- Closes the side of a hospital cart's frame and ties its members together.
- The frame's opening is 540 mm long between two legs and 286 mm high between two tubes. All are 35 mm deep.
- Datum: x from the frame's inner face outward, y from mid-length, z from the lower tube's top.
- Inside the frame, against x = 0, are steel pads with M6 threads at y ±254, z 215, 235 and 269.
- Both tubes have pilots for 4.2 mm tapping screws at x 17.5, y 0 and ±185.
- Load: up to 300 N of towing force along the frame; kicks and knocks from outside.
- Nothing may stand out past the frame on either side. Fixings are reached from outside.
- 400 a year.

A plain sheet would drum and dent, so I fold it into a shallow pan. The floor of the pan lies at the inner face, where it meets the pads. Four flanges turn outward against legs and tubes. They are 29 mm deep and end 6 mm inside the frame's outer face.

2 mm S235 is cut by laser and folded. Over 538 mm of length the towing force is only 0.3 MPa of shear, so thickness is there for knocks. The flanges stop short of each other at the corners, which leaves room for the bends.

Six M6 screws fix the pan to the pads, and three tapping screws hold each long flange to its tube. All of them sit inside the pan, within reach from outside and out of the way. The panel is 1 mm shorter than the opening at each end. Its height is 284 mm, 1 mm less than the opening at each tube. At 286 mm it would have no play, and the coats on tubes and flanges take up some 0.3 mm more. The long flanges cannot spring at their bends, where the floor holds them apart, so the panel would jam. At 284 mm some 1.7 mm of play is left under the coats, and the tapping screws draw the flanges to the tubes.

The end flanges are plain. The legs cover them at a distance of 1 mm, and nothing in the brief would use slots there.

The model, in build123d:

```python
"""Cart panel. A shallow pan, flanged outward against tubes and legs.

Origin: on the ground under the cart's middle. The brief's datum is at x 405, z 259.
"""

import math
from build123d import *

CART_W = 880
CART_L = 610
TUBE = 35
TUBE_R = 4
FRAME_Z, FRAME_TOP = 224, 580
LEG_X = (CART_W - TUBE) / 2
INSIDE_X = CART_W / 2 - TUBE
PANEL_T, PANEL_SCREWS = 2, (-185, 0, 185)
PANEL_BOLT_Y, PANEL_BOLTS_Z = 254, (474, 494, 528)
CLEAR = {3: 3.4, 4: 4.5, 5: 5.5, 6: 6.6, 8: 9, 10: 11}
SIDES = (1, -1)  # right, left; or front, rear
X, Y, Z = Vector(1, 0, 0), Vector(0, 1, 0), Vector(0, 0, 1)
CUT = Mode.SUBTRACT


def outline(*corners):
    """A sketch through corners (x, y), or (x, y, radius) where one is rounded."""
    runs = []
    for before, corner, after in zip(corners[-1:] + corners[:-1], corners, corners[1:] + corners[:1]):
        tip = Vector(*corner[:2])
        if len(corner) < 3 or not corner[2]:
            runs.append([tip])
            continue
        a, b = (Vector(*before[:2]) - tip).normalized(), (Vector(*after[:2]) - tip).normalized()
        half = math.acos(a.dot(b)) / 2
        leg, bulge = corner[2] / math.tan(half), corner[2] / math.sin(half) - corner[2]
        runs.append([tip + a * leg, tip + (a + b).normalized() * bulge, tip + b * leg])
    with BuildSketch() as sketch:
        with BuildLine():
            for run, following in zip(runs, runs[1:] + runs[:1]):
                if len(run) == 3:
                    ThreePointArc(*run)
                if (run[-1] - following[0]).length > 1e-6:
                    Line(run[-1], following[0])
        make_face()
    return sketch.sketch


def folded(points, t, radius=None):
    """The section of a sheet whose outer face runs through points, with the metal on its left."""
    radius = radius or t
    line = [Vector(*p) for p in points]
    lefts = [Z.cross(b - a).normalized() for a, b in zip(line, line[1:])]
    near, far = [], []
    for k, p in enumerate(line):
        a, b = lefts[max(k - 1, 0)], lefts[min(k, len(lefts) - 1)]
        q, turn = p + (a + b) * (t / (1 + a.dot(b))), a.cross(b).Z
        radii = (0, 0) if abs(turn) < 1e-9 else (radius + t, radius) if turn > 0 else (radius, radius + t)
        near.append((p.X, p.Y, radii[0]))
        far.append((q.X, q.Y, radii[1]))
    return outline(*near, *far[::-1])


def slab(sketch, axis, start, end, mode=Mode.ADD):
    """Extrudes a sketch along an axis. Its two directions are y, z along X; x, z along Y; x, y along Z."""
    plane = Plane.YZ.offset(start) if axis is X else Plane.XZ.offset(-start) if axis is Y else Plane.XY.offset(start)
    extrude(plane * sketch, amount=abs(end - start), dir=axis * math.copysign(1, end - start), mode=mode)


def rounds(d, axis, spots, start, end, mode=Mode.ADD):
    """Round bosses along an axis, at spots given as for slab."""
    with BuildSketch(mode=Mode.PRIVATE) as circles:
        with Locations(*spots):
            Circle(d / 2)
    slab(circles.sketch, axis, start, end, mode)


def holes(d, axis, spots, start, end):
    rounds(d, axis, spots, start, end, CUT)


# 1 clear of each tube and leg; the tapping screws draw the long flanges to the tubes
low, high, half, edge, relief = FRAME_Z + TUBE + 1, FRAME_TOP - TUBE - 1, CART_L / 2 - TUBE - 1, CART_W / 2 - TUBE_R - 2, 2 * PANEL_T + 2
with BuildPart() as panel:
    slab(folded([(edge, high), (INSIDE_X, high), (INSIDE_X, low), (edge, low)], PANEL_T), Y, relief - half, half - relief)
    slab(folded([(edge, half), (INSIDE_X, half), (INSIDE_X, -half), (edge, -half)], PANEL_T), Z, low + relief, high - relief)
    holes(CLEAR[4], Z, [(LEG_X, y) for y in PANEL_SCREWS], low, high)
    holes(CLEAR[6], X, [(s * PANEL_BOLT_Y, z) for s in SIDES for z in PANEL_BOLTS_Z], INSIDE_X, INSIDE_X + PANEL_T)

result = panel.part
```
